A small spacer is wanted between a robot's front panel and the bulkhead behind it. The panel is 3 mm ABS; the bulkhead is 5 mm aluminium; the gap between their faces is 12 mm.

The same spacer serves in three places. In two of them a 4.2 × 16 tapping screw comes from behind, through the bulkhead, and has to hold in the spacer, since nothing may show at the front. In the third an M3 × 20 screw comes from the front, through panel and spacer, into a thread in the bulkhead. That screw sits 5 mm below the panel's top edge; the front cover begins 1.2 mm above the edge, its back face level with the panel's. The spacers stay on the panel when it is taken off.

The load is the weight of the panel and of the service flap hinged to it, with a hand leaning on it now and then. Thirty a year, at three per robot.

The spacer has to stay on an ABS panel, so I print it in ABS and cement it there. It stands on its bonded face in the printer, which gives that face a flat first layer.

Its height is the gap, 12 mm. One 3.3 mm hole right through does both jobs: it is the pilot for the 4.2 mm tapping screw, and it clears the M3. The tapping screw passes 5 mm of bulkhead and bites 11 mm deep, so it stops 1 mm short of the panel.

The block is 16 mm wide and 13 mm high, with 3 mm corners. It reaches 8 mm from the hole to both sides and downward. That leaves almost 6 mm of wall beside and below the thread, so the screw does not split the layers, and a broad foot for the cement.

The third place sets the upper side, 5 mm from the hole. A block 16 mm square would reach 8 mm above that screw, so it would stand 3 mm past the panel's edge and lap 1.8 mm behind the front cover, with no clearance. At 5 mm the spacer ends flush with the panel, 1.2 mm short of the cover. Above a tapping screw 2.9 mm of wall remain, as in a round boss 10 mm across, which is over twice the screw's diameter. All three are cemented with this side up.

The part in FreeCAD (millimetres):

```python
"""Panel boss."""

import FreeCAD as App
import Part
from FreeCAD import Vector

FRONT_Y = -215
WALL = 3
PROFILE = 20
POST_FRONT_Y = -185
BULKHEAD_T = 5
BOSS_W = 16
BOSS_TOP = 5  # from the hole to the upper side, which faces -y; flush with the panel's top edge
PILOT = 3.3
FRAME_FRONT = POST_FRONT_Y - PROFILE / 2
PANEL_BOSS_H = FRAME_FRONT - BULKHEAD_T - FRONT_Y - WALL

height = PANEL_BOSS_H
hole = PILOT

block = Part.makeBox(BOSS_W, BOSS_W / 2 + BOSS_TOP, height, Vector(-BOSS_W / 2, -BOSS_TOP, 0))
block = block.makeFillet(3, [e for e in block.Edges if e.BoundBox.ZLength > height / 2])
block = block.cut(Part.makeCylinder(hole / 2, height + 2, Vector(0, 0, -1)))

result = block
Part.show(result)
```
